A drone's left outer wing needs its upper covering, 40 a year, from a shop that lays no laminates. Measured from the straight aileron hinge line, the leading edge lies 450 mm ahead at the root and 345 mm ahead at the tip, 2,925 mm outboard. The section is 760 mm deep in chord and 15% thick at the root, 435 mm and 14% at the tip. Its thickness follows the NACA four-digit form, opened to 3 mm at the trailing edge, and its mean line rises 3.2 mm at the root and 3.3 mm at the tip, midway between nose and hinge line. Control surfaces need the last 14 mm ahead of the hinge free. Inside, a foam nose, foam panels, two spar flanges and two end ribs support the covering, and a matching lower one meets it at the nose. The spars take the bending; the covering helps to carry 160 N m of twist and an air load of about 2.5 kPa.

The spars carry the wing, so the skin's tasks are shape and twist. The closed section at the root encloses about 35,000 mm². The shear flow is 160,000/(2 × 35,000) = 2.3 N/mm, which is 1.3 MPa in a 1.8 mm sheet. Plastic is strong enough, and the foam behind it keeps it from buckling.

I form polycarbonate over a one-sided tool, which suits 40 a year, and it is tough enough for handling in the field. The skin is one piece, 2,920 mm long, and starts 5 mm outboard of the joint.

It wraps from the middle of the nose to 14 mm ahead of the hinge line, so it is 436 mm deep at the root and 331 at the tip. Its nose edge stops 0.09 mm short of the parting line, half the seam to the lower skin. It has no holes, so no cut edge weakens the top of the wing.

The part in FreeCAD (millimetres):

```python
"""Left upper skin. x runs aft, with the hinge line at x = 1950; y = 0 is the joint at the root, and the skin lies on the -y side; z runs up from the plane through nose and hinge line."""

import math
import FreeCAD as App
import Part
from FreeCAD import Vector

SEAM = 0.18
ROOT, TIP = (1500, 760, 0.15), (1605, 435, 0.14)  # root and tip: leading edge, chord, thickness ratio
SPAN, CAMBER, HINGE = 2925, 0.012, 1950
SKIN, SKIN_GAP, TRAILING_EDGE = 1.8, 14, 3  # SKIN_GAP: from the skin's rear edge to the hinge line
PANEL_START = 5
Y = Vector(0, 1, 0)
Z = Vector(0, 0, 1)


def mix(pair, share):
    return pair[0] + (pair[1] - pair[0]) * share


def curve(points):
    spline = Part.BSplineCurve()
    spline.interpolate(Points=points, Parameters=[float(k) for k in range(len(points))])
    return spline.toShape()


def line(a, b):
    return Part.LineSegment(a, b).toShape()


def foil_point(section, w, off):
    """w runs from -1 at the lower trailing edge through 0 at the nose to 1 at the upper."""
    lead, chord, ratio = section

    def on(w):
        u = w * w
        half = 5 * ratio * chord * (0.2969 * abs(w) - 0.126 * u - 0.3516 * u ** 2 + 0.2843 * u ** 3 - 0.1036 * u ** 4)  # NACA four-digit thickness
        mean = 4 * CAMBER * u * (HINGE - lead - chord * u)
        return Vector(lead + chord * u, 0, mean + math.copysign(half + u * TRAILING_EDGE / 2, w))

    run = on(w + 1e-5) - on(w - 1e-5)
    run.normalize()
    return on(w) + Vector(-run.z, 0, run.x) * off


def foil_side(s, x1, off):
    ends = []
    for section in (ROOT, TIP):
        reach = math.sqrt((x1 - section[0]) / section[1])
        ends.append([foil_point(section, reach * k / 16, off) for k in range(17)])
    return [mix(pair, s / SPAN) + Y * s for pair in zip(*ends)]


def skin(span):
    wires = []
    for s in span:
        a, b = (foil_side(s, HINGE - SKIN_GAP, off) for off in (0, -SKIN))
        for points in (a, b):
            points[0] = points[0] + Z * (SEAM / 2)
        wires.append(Part.Wire([curve(a), line(a[-1], b[-1]), curve(b[::-1]), line(b[0], a[0])]))
    return Part.makeLoft(wires, True, True)


result = skin((PANEL_START, SPAN)).mirror(Vector(0, 0, 0), Y)
Part.show(result)
```
